Please house the main switch of an exhibit robot under its hips; twenty a year. The switch is a snap-in rocker with a 21 x 15 mm rim. It needs a 19.2 x 13 mm cut-out in a 2 mm panel and reaches 20 mm behind the panel's front, terminals included. Two leads of 1.6 mm, carrying 0.15 A, leave at the opposite end.

The box hangs on a flat metal wall by two 6-32 screws. Datum: the first screw hole, with the switch facing along -y and x pointing away from the frame. The second hole is at x = 2.7, y = -11.0. The space from 12 mm beyond the first hole in +x is free, and so is the room in front of the wall. Loads are a finger on the rocker and the odd knock. No live terminal may be touchable.

Terminals must be out of reach, so I make a closed box in one piece, with no lid to lose. Powder printing in PA12 can build that hollow without a core.

It measures 44 x 38 x 22 mm with 2 mm walls, the panel thickness that the switch's snaps need. The cut-out is in one end. The switch and its terminals reach 20 mm in and leave 16 mm before the far wall, room for the leads to bend. They come in through an 8 mm hole at that far end, are drawn out through the cut-out, connected, and pushed back as the switch snaps home.

Both screws sit to one side, so a 2 mm ear, flush with the back, reaches 18 mm beyond the box. Their heads stay clear of the side wall and can be reached with the box closed. The edges along y are rounded to 1.5 mm. A 2.5 mm hole passes through back and face.

CAD program (build123d, mm):

```python
"""Switch box. Its back lies on z = 0, with an ear at -x; the switch snaps into the end at -y, and the wires leave at +y.

The origin is the middle of the box's back, without the ear, and the box stands toward -z. The brief's first screw hole lies at x = -34.8, y = 2.3.
"""

from build123d import *

BELOW = (Align.CENTER, Align.CENTER, Align.MAX)
CHANNEL = 32
HALF = CHANNEL / 2
SKIN = 1.21  # the flat building plates
SMALL_HOLE = 3.8
RING_R = 8
AXLE_Z = 36
CROSS_Z = AXLE_Z + CHANNEL
DECK_Z = CROSS_Z + HALF + SKIN
INNER_X = 64
POST_L, SHIN_L, THIGH_L, LAP = 224, 416, 288, 96
SHIN_FOOT = DECK_Z + POST_L - LAP
THIGH_FOOT = SHIN_FOOT + SHIN_L - LAP
PELVIS_Z = THIGH_FOOT + THIGH_L
HIP_Z = PELVIS_Z - HALF
SWITCH_BOX, SWITCH_TILT, SWITCH_AT = (44, 38, 22), 31, (-33, HIP_Z - 72)
SWITCH_CUT, SWITCH_OFFSET = (19.2, 13), -7  # cut-out of a 21 x 15 rocker switch
SWITCH_VENT = (15, -14, 2.5)  # a hole through the box's back and face: its place and diameter
SWITCH_BOLTS = [(-INNER_X, HIP_Z - 88), (RING_R - INNER_X, HIP_Z - 96)]
CASE_WALL = 2


def discs(holes, plane=Plane.XY):
    return Sketch([Face(Wire.make_circle(d / 2, Plane(plane.from_local_coords((x, y)), plane.x_dir, plane.z_dir))) for x, y, d in holes])


def switch_box_bolts():
    """Where the metal wall's two screw holes lie, in the box's own x and y."""
    return [(Vector(p) - Vector(SWITCH_AT)).rotate(Axis.Z, -SWITCH_TILT) for p in SWITCH_BOLTS]


width, length, depth = SWITCH_BOX
with BuildPart() as box:
    Box(width, length, depth, align=BELOW)
    fillet(box.edges().filter_by(Axis.Y), 1.5)
    with BuildSketch():
        with Locations((-width / 2, -3)):
            RectangleRounded(36, 22, 3)
        with Locations(switch_box_bolts()):
            Circle(SMALL_HOLE / 2, mode=Mode.SUBTRACT)
    extrude(amount=-CASE_WALL)
    with Locations((0, 0, -depth / 2)):
        Box(width - 2 * CASE_WALL, length - 2 * CASE_WALL, depth - 2 * CASE_WALL, mode=Mode.SUBTRACT)
        with Locations((SWITCH_OFFSET, -length / 2, 0)):
            Box(SWITCH_CUT[0], 3 * CASE_WALL, SWITCH_CUT[1], mode=Mode.SUBTRACT)
        with Locations((width / 2 - 8, length / 2, 0)):
            Cylinder(4, 3 * CASE_WALL, rotation=(90, 0, 0), mode=Mode.SUBTRACT)
    extrude(discs([SWITCH_VENT]), amount=-depth, mode=Mode.SUBTRACT)

result = box.part
```
